- Fixes a padded cable sleeve to flat brackets along a moving robot arm.
- Sleeve: 56 mm diameter, soft enough to give 2 or 3 mm; it must neither slip nor be cut.
- Brackets: flat 6 mm steel with M6 threads 88 mm apart, centred under the sleeve. The narrowest bracket is 62 mm wide along the sleeve.
- A fitter opens and shuts the clamp from outside with a hexagon key; screw heads are 10 mm across.
- Coolant splash and dust.
- 6,000 a year.

A saddle over the sleeve, with a foot on each side, can be fitted after the cables are laid. The bracket itself closes the underside.

Grip comes from the height. The arch is 56 mm wide inside but only 54 mm high, so the feet reach the bracket when the sleeve is pressed 2 mm flat. The screws then tighten metal on metal, and no fitter can crush the cables.

The strip is 32 mm wide, which spreads the pressure and fits the narrowest bracket. At 2 mm thick, mild steel rolls easily into the arch and holds its shape. The feet turn out with a 2 mm radius and span 108 mm. Their 6.6 mm holes leave the 10 mm screw heads clear of the upright sides.

Laser cutting, bending and rolling suit 6,000 a year without a press tool. Tumbled edges spare the sleeve, and zinc plating withstands splashes.

The part in build123d (millimetres):

```python
"""Harness clamp."""

from collections import namedtuple
from functools import cache
from build123d import *

Thread = namedtuple("Thread", "pitch head key clear sink")
Bolts = namedtuple("Bolts", "size length grip places")  # places: under the heads
Drilling = namedtuple("Drilling", "at d depth kind pitch", defaults=(0,))  # at: the mouth; kind: clear, flat, sink (to the drill's point), tap, tap through, ream, slot (along x)


def up(z, spin=0):
    return Pos(0, 0, z) * Rot(0, 0, spin)


METRIC = {3: Thread(0.5, 5.5, 2.5, 3.4, 6.5), 4: Thread(0.7, 7, 3, 4.5, 8), 5: Thread(0.8, 8.5, 4, 5.5, 10), 6: Thread(1, 10, 5, 6.6, 11), 8: Thread(1.25, 13, 6, 9, 15),
          10: Thread(1.5, 16, 8, 11, 18), 12: Thread(1.75, 18, 10, 13.5, 20), 16: Thread(2, 24, 14, 17.5, 26)}  # ISO 4762, ISO 273
POINT = 0.3  # length of a drill's point, in diameters
FLOOR = Location()
SLEEVE_D = 56
CLAMP_THICK = 2
CLAMP_WIDE = 32
CLAMP_SPAN = 108
CLAMP_HOLES = 88
CLAMP_RADIUS = 2
HARNESS_CLAMP = (SLEEVE_D, SLEEVE_D - 2)


def clamp_screws(clamps):
    return Bolts(6, 8, CLAMP_THICK, [clamp * Pos(side * CLAMP_HOLES / 2, 0, CLAMP_THICK) for clamp in clamps for side in (1, -1)])


SLOT_FLOAT = 1


def outline(corners):
    """A polygon; a third number rounds its corner."""
    area = sum(a[0] * b[1] - a[1] * b[0] for a, b in zip(corners, [*corners[1:], corners[0]]))
    with BuildSketch() as sketch:
        Polygon(*[corner[:2] for corner in corners[::1 if area > 0 else -1]], align=None)
        for x, y, radius in (corner for corner in corners if len(corner) == 3):
            fillet(sketch.vertices().sort_by_distance((x, y, 0))[0], radius)
    return sketch.face()


def turned(profile, at=FLOOR, mode=Mode.ADD):
    """Revolves a profile of (radius, z) about the z axis of a place."""
    return revolve(at * Plane.XZ.location * outline(profile), at.z_axis, mode=mode)


def through(bolts, sunk=0):
    """Clearance holes for screws, with counterbores or spot faces that begin so far above the heads' seats."""
    thread = METRIC[bolts.size]
    sinks = [Drilling(place * up(sunk), thread.sink, sunk, "flat") for place in bolts.places if sunk]
    return sinks + [Drilling(place, thread.clear, bolts.grip, "clear") for place in bolts.places]


def drill_size(hole):
    return round(hole.d - hole.pitch + 0.01, 1) if hole.kind != "ream" else hole.d - (0.2 if hole.d <= 13 else 0.5)


def drill_depth(hole):
    """How deep the full diameter of the drill goes."""
    return hole.depth + {"tap": 2 * hole.pitch, "ream": 1, "flat": 0, "sink": 0}.get(hole.kind, 0.5)


@cache
def hole_shape(d, depth, kind, pitch):
    hole = Drilling(None, d, depth, kind, pitch)
    core, deep = drill_size(hole), drill_depth(hole)
    point = [(core / 2, -deep), (0, -deep - POINT * core)]
    end = {"tap": [(d / 2, -depth), (core / 2, -depth), *point], "ream": [(d / 2, -deep), *point], "sink": point}.get(kind, [(d / 2, -deep), (0, -deep)])
    with BuildPart() as part:
        if kind == "slot":
            with BuildSketch(Plane.XY.offset(-depth)):
                SlotCenterToCenter(2 * SLOT_FLOAT, d)
            extrude(amount=deep)
        else:
            turned([(0, 0.5), (d / 2, 0.5), *end])
    return part.solid()


def drill(holes, frame=FLOOR):
    """Cuts holes, given in the product's frame, into a piece that stands at frame."""
    for flat in (True, False):
        tools = [frame.inverse() * hole.at * hole_shape(*hole[1:]) for hole in holes if (hole.kind == "flat") == flat]
        if tools:
            add(tools, mode=Mode.SUBTRACT)


def saddle_clamp(d, high):
    inner, outer, half, centre = d / 2, d / 2 + CLAMP_THICK, CLAMP_SPAN / 2, high - d / 2
    foot = outline([(inner, centre), (inner, 0, CLAMP_RADIUS + CLAMP_THICK), (half, 0), (half, CLAMP_THICK), (outer, CLAMP_THICK, CLAMP_RADIUS), (outer, centre)])
    with BuildPart() as part:
        with BuildSketch(Plane.XZ):
            with Locations((0, centre)):
                Circle(outer)
                Circle(inner, mode=Mode.SUBTRACT)
                Rectangle(2 * outer, outer, align=(Align.CENTER, Align.MAX), mode=Mode.SUBTRACT)
            add([foot, foot.mirror(Plane.YZ)])
        extrude(amount=CLAMP_WIDE / 2, both=True)
        drill(through(clamp_screws([FLOOR])))
    return part.part


result = saddle_clamp(*HARNESS_CLAMP)
```
